Each of an oven door's two hinges ends in a flat steel bracket, which comes through the 0.8 mm front plate and needs an anchorage behind it.

1. The bracket lies level, 70 mm wide. It has two holes for 4.2 mm tapping screws, 56 mm apart, 25.2 mm behind the front plate's back face.
2. When the door is fitted it is pressed shut, and the brackets must be free to settle in depth by 1.5 mm either way before they are fixed.
3. If someone pushes the open door past its stop, each bracket brings in 29 N·m about a vertical axis.
4. One anchorage lies above the upper bracket and one below the lower, mirrored. A single part for both is wanted.
5. From the bracket's middle, there is 59 mm of room toward the body's side and over 300 the other way.

That makes 200,000 a year.

The 29 N·m is the trouble, because the front plate is thin. Taken over the bracket's own 70 mm, it would be a couple of 414 N; over 260 mm it is 112 N. The rail is therefore an angle 260 mm long, with an 18 mm flange spot welded to the front plate and a level web that reaches 33 mm back over the bracket. Even so, I expect small spots of yielding in the plate at the rail's ends at full load.

The screws pass through slots of 7.5 x 4.5 mm, long from front to back, and bite in the bracket. A 4.2 mm screw can move 3.3 mm in them, enough for the setting.

But the 29 N·m pushes along the slots too. On screws 56 mm apart it comes to 518 N each, and friction alone, with some 2 kN of clamping and a coefficient of 0.15 to 0.2, holds only 300 to 400 N. The bracket could slip and turn, and the door would lose its setting. So each slot has a round 4.3 mm hole beside it, in line with the slots' middles and 12 mm toward the other slot of its pair. Once the door is set, a 4.2 mm self-drilling screw goes through each hole above or below the bracket and into it, and the chips are drawn off. The driver reaches the upper hinge's from above, as at the slots; for the lower hinge's, I have asked the designer of the oven's base for two more 9 mm holes, each 12 mm inward of one for a slot's screw. The locking screws stand 56 - 2 x 12 = 32 mm apart, so the 29 N·m puts 906 N on each. There the rail's sheet bears about 4.2 x 1.5 x 270 = 1700 N per screw.

There are two pairs of slots, each with its locking holes, placed symmetrically. Turned over, the same rail fits the other hinge, and one progressive die makes both. The sheet is 1.5 mm low-carbon steel, with one bend, powder coated after welding.

CAD program (OpenSCAD, mm):

```openscad
/*
Hinge rail, as it lies on the upper bracket.

The origin is the middle of the rail's length, on the front plate's back face and the bracket's top.
y points rearward, and the bracket's middle is at x = -90.
*/

$fn = 96;

SHEET = 0.8;
STIFF = 1.5;
CLEAR = 4.5; // 4.2 mm tapping screws
FRONT = 34;
BEHIND = FRONT + SHEET;
HINGE_SCREWS = 56;
BRACKET_Y = 60;
RAIL_L = 260;
RAIL_SCREWS = 180;
LOCK_HOLE = 4.3; // close round a 4.2 mm self-drilling screw
LOCK_IN = 12; // from a slot toward the other of its pair

y = BRACKET_Y - BEHIND;
eps = 0.01;

// quarter of the bend, about its centre
function bend(r, from, to) = [
    for (i = [0 : $fn / 4])
        let (a = from + (to - from) * i / ($fn / 4))
        [2 * STIFF + r * cos(a), 2 * STIFF + r * sin(a)]
];

module rail() {
    rotate([90, 0, 90])
        linear_extrude(RAIL_L, center = true)
            polygon(concat(
                [[0, 18]],
                bend(2 * STIFF, 180, 270),
                [[y + 8, 0], [y + 8, STIFF]],
                bend(STIFF, 270, 180),
                [[STIFF, 18]]
            ));
}

module slots() {
    for (i = [-1, 1], j = [-1, 1])
        translate([i * RAIL_SCREWS / 2 + j * HINGE_SCREWS / 2, y, -eps])
            linear_extrude(STIFF + 2 * eps)
                hull() // the door is pressed on its seats before the screws are tightened
                    for (k = [-1, 1])
                        translate([0, k * 3 / 2])
                            circle(d = CLEAR);
}

module locks() { // screws through these hold the bracket once the door is set
    for (i = [-1, 1], j = [-1, 1])
        translate([i * RAIL_SCREWS / 2 + j * (HINGE_SCREWS / 2 - LOCK_IN), y, -eps])
            cylinder(d = LOCK_HOLE, h = STIFF + 2 * eps);
}

difference() {
    rail();
    slots();
    locks();
}
```
